A rack for four centrifuge tubes needs a wall that is also its handle. One design serves both sides, 6,000 a year. Datum: middle of the inner face's lower edge, x outward, z up.

- Stands on a base with sockets 2.2 x 10.4 x 2.7 mm at x 1.5, y ±26.25. Two 2.5 mm thread-forming screws rise 8.5 mm at x 0, y ±7.5.
- Props a 13 mm plate at z 33, pressing with 740 N in the spin (3,200 x g). The plate slides on from above. Its edge notch is 42.2 mm wide at x -0.2, narrowing outward at 20 degrees a flank, and must stop the wall spreading.
- A sprung bead on the plate, up to 7.5 mm wide, reaches x 0.7 just below z 33 and must catch.
- Clears 35.5 mm caps centred at x -17.75, y ±26.25.
- A bucket wall stands at x 6, up to z 51.5; fingers grip above it. Top limit z 116.5.
- Takes 50 N of lift and 70 N of inward pinch.
- Bleach, ethanol, 121 °C.

Fingers, caps and bucket leave a narrow place for the handle. It is a tongue 38 mm wide, which clears the caps by 1.4 mm, and it rises to z 97.5. The finger pocket outside is 3 mm deep and starts at z 53, just above the bucket's wall.

Pinched at z 78.5, the pocket's foot sees 70 N x 17.5 mm / 42 mm³ = 29 MPa. Glass-filled polypropylene breaks near 75 MPa and stands the bleach and heat.

Below the tongue the 5 mm wall widens to 94.5 mm, and its two shoulders prop the plate. A dovetail, widest at the inner face, fills the notch with 0.2 mm of play. An open V-groove, 0.8 mm deep, takes the bead.

Two 5.5 mm bosses run the full 33 mm, so they hold the screws and prop the plate as well.

It is injection moulded lying flat: pocket and dovetail draw straight out, and one slide forms the tabs and the 2 mm pilot holes.

CAD program (build123d, mm):

```python
"""Side plate. Origin: the middle of the inner face's lower edge; +x is outward."""

from math import radians, tan
from build123d import *

DRAFT = 0.5
PITCH_Y = 52.5
TOP_T = 13
NOTCH_PLAY = 0.2  # at the back and at each flank of a dovetail
ARM_W = 7.5
BEAD, BEAD_LAND, BEAD_LEAD = 0.9, 0.3, 2.5  # the bead on the top plate's sprung arm leads in from below, and its back of 45 degrees lets go at a pull of about 25 N
GROOVE_PLAY = 0.1  # round the bead, in its groove in the side plate
WALL_T, WALL_L, WALL_H = 5, 94.5, 33
BEVEL_T, BEVEL_L = 1.8, 4
TONGUE_W, HANDLE_H = 38, 51.5  # the handle's height above the top plate
POCKET_RIM, POCKET_DEPTH, POCKET_DRAFT, POCKET_FILLET = 3.5, 3, 3, 1
RAMP_START, RAMP_H = 7, 8  # the pocket runs out this far above the top plate
DOVETAIL_ANGLE, DOVETAIL_H = 20, 12.5
DOVETAIL_LEAD = 0.6
BOSS_D, BOSS_PITCH = 5.5, 15
PILOT_D, PILOT_DEPTH, PILOT_LEAD = 2, 9.5, 0.4  # 0.8 of the screw
TAB_T, TAB_L, TAB_H, TAB_X, TAB_DRAFT = 2, 10, 2.5, 1.5, 5  # two tabs under the foot locate it in the base, beside the seats
SIDE_H = WALL_H + TOP_T + HANDLE_H
ON_END = (Align.CENTER, Align.CENTER, Align.MIN)


def dovetail(back, front, play=0):
    """Section of the dovetail between two distances outward from the wall's inner face."""
    root, tip = (TONGUE_W / 2 + play + (WALL_T - x) * tan(radians(DOVETAIL_ANGLE)) for x in (back, front))
    return [(back, -root), (front, -tip), (front, tip), (back, root)]


arch_z = SIDE_H - TONGUE_W / 2
ramp_z = WALL_H + TOP_T + RAMP_START
# The finger pocket runs out downward on a ramp
with BuildPart() as pocket:
    with BuildSketch(Plane.YZ.offset(WALL_T)):
        with Locations((0, ramp_z)):
            SlotCenterToCenter(2 * (arch_z - ramp_z), TONGUE_W - 2 * POCKET_RIM, rotation=90)
    extrude(amount=-POCKET_DEPTH, taper=POCKET_DRAFT)
    fillet(pocket.edges().group_by(Axis.X)[0], POCKET_FILLET)
    split(bisect_by=Plane((WALL_T, 0, ramp_z), z_dir=(RAMP_H, 0, POCKET_DEPTH)))

# The dovetail's chamfered top leads into the top plate's notch
with BuildPart() as key:
    with BuildSketch(Plane.XY.offset(WALL_H + DOVETAIL_H)):
        Polygon(*dovetail(0, WALL_T), align=None)
    extrude(amount=-TOP_T)
    chamfer(key.edges().group_by(Axis.Z)[-1].filter_by(Axis.Y, reverse=True), DOVETAIL_LEAD)

with BuildPart() as side:
    with BuildSketch(Plane.YZ):
        Rectangle(WALL_L, WALL_H, align=(Align.CENTER, Align.MIN))
        with Locations((0, (WALL_H + arch_z) / 2)):
            SlotCenterToCenter(arch_z - WALL_H, TONGUE_W, rotation=90)
    extrude(amount=WALL_T)
    # Draft all round, but for the foot, which stands square on the base
    draft(side.faces().filter_by(Axis.X, reverse=True).sort_by(Axis.Z)[1:], Plane.YZ, DRAFT)
    outer = side.faces().sort_by(Axis.X)[-1]
    ends = outer.edges().sort_by(Axis.Y)
    chamfer([ends[0], ends[-1]], BEVEL_L, BEVEL_T, reference=outer)
    add(pocket.part, mode=Mode.SUBTRACT)
    add(key.part)
    # An open V-groove takes the top plate's bead, and drains downward
    with BuildSketch(Plane.XZ.shift_origin((0, 0, WALL_H))):
        depth = BEAD - NOTCH_PLAY + GROOVE_PLAY
        Polygon((0, -BEAD_LEAD), (depth, -BEAD_LAND - GROOVE_PLAY), (depth, 0), (0, depth), align=None)
    extrude(amount=ARM_W / 2 + 2 * NOTCH_PLAY, both=True, mode=Mode.SUBTRACT)
    # Two screw bosses, which also prop the top plate
    with GridLocations(0, BOSS_PITCH, 1, 2):
        Cylinder(BOSS_D / 2, WALL_H, align=ON_END)
        Cone(PILOT_D / 2, PILOT_D / 2 - PILOT_DEPTH * tan(radians(DRAFT)), PILOT_DEPTH, align=ON_END, mode=Mode.SUBTRACT)
    chamfer(side.edges(Select.LAST).filter_by(GeomType.CIRCLE).group_by(Axis.Z)[0], PILOT_LEAD)
    with BuildSketch():
        with Locations((TAB_X, 0)), GridLocations(0, PITCH_Y, 1, 2):
            SlotOverall(TAB_L, TAB_T, rotation=90)
    extrude(amount=-TAB_H, taper=TAB_DRAFT)

result = side.part
```
